- The handle on a toy's pull cord, for one finger of a child from three years, up to 13 mm thick.
- Datum: the cord's line, y 0 at the outer face of the cord guide, y outward.
- Guide: a 1.5 mm hole whose mouth is rounded by 1.5 mm. The handle rests in this mouth and stops the cord, which a spring keeps pulling with about 2 N.
- Cord: 0.8 mm braided polyester, to be tied to the handle by hand.
- At assembly the handle, with the cord already tied to it, must pass through a slot of 23.3 × 6.3 mm in the toy's back.
- Test pull: 90 N along the cord for ten seconds. Nothing may break off.
- 200,000 are needed a year.

A ring 22 mm across and 3.4 mm thick leaves a 15 mm opening for the finger and passes flat through the slot. Its nose, 5 mm thick, is the tallest part and by itself clears the 6.3 mm. The tied cord lies above and below it and makes that 5 + 2 × 0.8 = 6.6 mm, so the soft braid must be squeezed by 0.3 mm on the way through, and the knot must lie in the eye, not on top of the nose.

The nose ends in a ball that settles 0.7 mm deep in the guide's rounded mouth, so it centres itself at any angle. The cord enters through a 1.1 mm bore, comes out in an eye of 2 × 2.8 mm and is tied round the ring's rim. The pull thus goes into the ring itself, with no stopper knot to slip through.

Pulled at a point, the ring sees 0.318 × 90 × 9.3 = 266 N mm, or 69 MPa on its 3.4 mm section. That is beyond the yield of polypropylene, so it will draw oval in the test. PP is chosen because it stretches where a brittle plastic would snap; the test must confirm it. It is injection moulded flat, with one side action for the bore.

CAD program (CadQuery, mm):

```python
"""Pull ring. Its round nose ends at y = 0, which lies 0.7 mm inside the guide's outer face (the brief's y 0) when the ring is at rest. The cord runs through the nose to the eye and is tied round the ring's rim."""

import math
import cadquery as cq

CORD_HOLE = 1.1
RING_D, RING_T, RING_NOSE = 22, 3.4, 7
NOSE_D, NOSE_BORE_L, NOSE_EYE_W, NOSE_EYE_L = 5, 3.2, 2, 2.8


def ring_bore():
    return (
        cq.Workplane("XZ", origin=(0, NOSE_BORE_L, 0))
        .circle(CORD_HOLE / 2)
        .extrude(NOSE_BORE_L + 1)
    )


rim = (
    cq.Workplane("YZ", origin=(0, RING_NOSE + RING_D / 2 - 1, 0))
    .moveTo((RING_D - RING_T) / 2, 0)
    .circle(RING_T / 2)
    .revolve(360, (0, 0, 0), (0, 1, 0))
)

nose_r = NOSE_D / 2
bulge = nose_r * math.sin(math.radians(45))
nose = (
    cq.Workplane("XY")
    .moveTo(0, 0)
    .threePointArc((bulge, nose_r - bulge), (nose_r, nose_r))
    .lineTo(nose_r, RING_NOSE)
    .threePointArc((bulge, RING_NOSE + bulge), (0, RING_NOSE + nose_r))
    .close()
    .revolve(360, (0, 0, 0), (0, 1, 0))
)

eye = (
    cq.Workplane("XY", origin=(0, NOSE_BORE_L + NOSE_EYE_L / 2, 0))
    .box(NOSE_EYE_W, NOSE_EYE_L, 2 * NOSE_D)
    .edges("|Z")
    .fillet(0.4)
)

ring = rim.union(nose).cut(eye).cut(ring_bore())

result = ring
```
